This is the top skin of one bay of a curved, welded aluminium box beam that slides out under a bridge with inspection cameras. It lies between two side webs 314 mm apart, ends flush with their top edges at a radius of 39,670 mm about a centre above the beam, and covers 3.72° of arc. A camera seat with a 100 mm cable passage is welded on top; the passage's centre lies 0.822° or 0.826° from one end, depending on the seat, on the middle line. Seats at either end of a bay must be served by the same part. Bending of the beam pulls it lengthwise with up to 45 kN at the passage. Six are needed a year.

The pull is easy on the full width: 45,000 / (314 × 5) = 29 MPa. The passage decides the thickness. I cut it 106 mm wide, 3 mm larger all round than the seat's own 100 mm hole and its cable gland. The passage stands up to 1.5 mm to either side of my hole's middle, so they stay clear of this plate if the seat is welded no more than 1.5 mm off. The hole leaves 208 mm of width and 43 MPa, with perhaps 2.3 times as much at the hole's edge: 100 MPa. 5052-H32 yields at about 160. A 3 mm skin would reach 166 there, so it is 5 mm. Welding softens this alloy to about 65 beside a seam. The web seams lie 104 mm from the hole's sides and see less than 43, but the seat must not be welded round its passage.

The plate is laser-cut flat with its hole, and needs no rolling. It rises only 21 mm over its 2.58 m, and bending it so far takes 70,000 × 2.5 / 39,670 = 4 MPa, so it is pressed to the webs' curve by hand and welded there. A light pass through the rolls would leave it flat, as it takes no set until it is bent to a radius of about 1.1 m. The hole lies on the middle line, about 570 mm from one end, and the ends are alike. Turned round, the same piece puts the passage at the bay's other end.

The model, in FreeCAD:

```python
"""Boom port roof."""

import math
import FreeCAD as App
import Part
from FreeCAD import Vector

SKIN = 3  # thickness of the side webs
ARC_R = 40000  # the beam's reference arc, below this plate: s and all lengths are measured along it, h is the height above it
BOOM_W = 320
BOOM_H1 = 330
BOOM_BAY = 2600
BOOM_ROOF_T = 5
BOOM_PORT = 575
BOOM_PORT_D = 100


def polar(r, angle, centre=(0, 0)):
    return centre[0] + r * math.cos(math.radians(angle)), centre[1] + r * math.sin(math.radians(angle))


def arc_angle(s):
    return math.degrees(s / ARC_R)


def course(runs, t, lift=0):
    """The points of each run of a strip, lift above its underside. A run is a straight length or a bend (inner radius, angle)."""
    at, heading, out = (0, lift), 0, []
    for run in runs:
        if isinstance(run, tuple):
            inner, angle = run
            r, side = (inner + t - lift, 90) if angle > 0 else (inner + lift, -90)
            centre = polar(r, heading + side, at)
            out.append([polar(r, heading - side + angle * f, centre) for f in (0, 0.5, 1)])
            heading += angle
        else:
            out.append([at, polar(run, heading, at)])
        at = out[-1][-1]
    return out


def draw(spans, y):
    """Lines through two points and arcs through three, in the XZ plane at y."""
    edges = []
    for points in spans:
        points = [Vector(x, y, z) for x, z in points]
        curve = Part.Arc(*points) if len(points) == 3 else Part.LineSegment(*points)
        edges.append(curve.toShape())
    return edges


def strip(runs, t, width):
    """A bent or rolled strip. It starts at the origin along x, is centred on y, and bends up."""
    under, over = course(runs, t), course(runs, t, t)
    back = [points[::-1] for points in reversed(over)]
    edges = draw([*under, (under[-1][-1], over[-1][-1]), *back, (over[0][0], under[0][0])], -width / 2)
    profile = Part.Face(Part.Wire(edges))
    return profile.extrude(Vector(0, width, 0))


def arc_runs(length, h, t):
    """A plate that follows the arc, with its underside at h."""
    return [(ARC_R - h - t, arc_angle(length))]


def roll_spot(r, angle, y):
    """The frame at this angle round a curved plate of outside radius r."""
    turn = App.Placement(Vector(0, 0, r), App.Rotation(Vector(0, 1, 0), -angle))
    return turn * App.Placement(Vector(0, y, -r), App.Rotation())


def rolled(runs, t, width, holes):
    """A curved plate with holes: (frame, diameter)."""
    piece = strip(runs, t, width)
    for spot, d in holes:
        hole = Part.makeCylinder(d / 2, 3 * t, Vector(0, 0, -1.5 * t))
        piece = piece.cut(hole.transformed(spot.toMatrix()))
    return piece


def arc_spot(s, y, h):
    """The frame at s on a curved plate whose underside is at h."""
    return roll_spot(ARC_R - h, arc_angle(s), y)


BOOM_INSIDE = BOOM_W - 2 * SKIN
BOOM_ROOF_RUNS = arc_runs(BOOM_BAY, BOOM_H1 - BOOM_ROOF_T, BOOM_ROOF_T)
BOOM_HOLE = [(BOOM_PORT, 0, BOOM_PORT_D + 6)]
runs = BOOM_ROOF_RUNS
t = BOOM_ROOF_T
width = BOOM_INSIDE
h = BOOM_H1 - BOOM_ROOF_T
holes = BOOM_HOLE

result = rolled(runs, t, width, [(arc_spot(s, y, h), d) for s, y, d in holes])
Part.show(result)
```
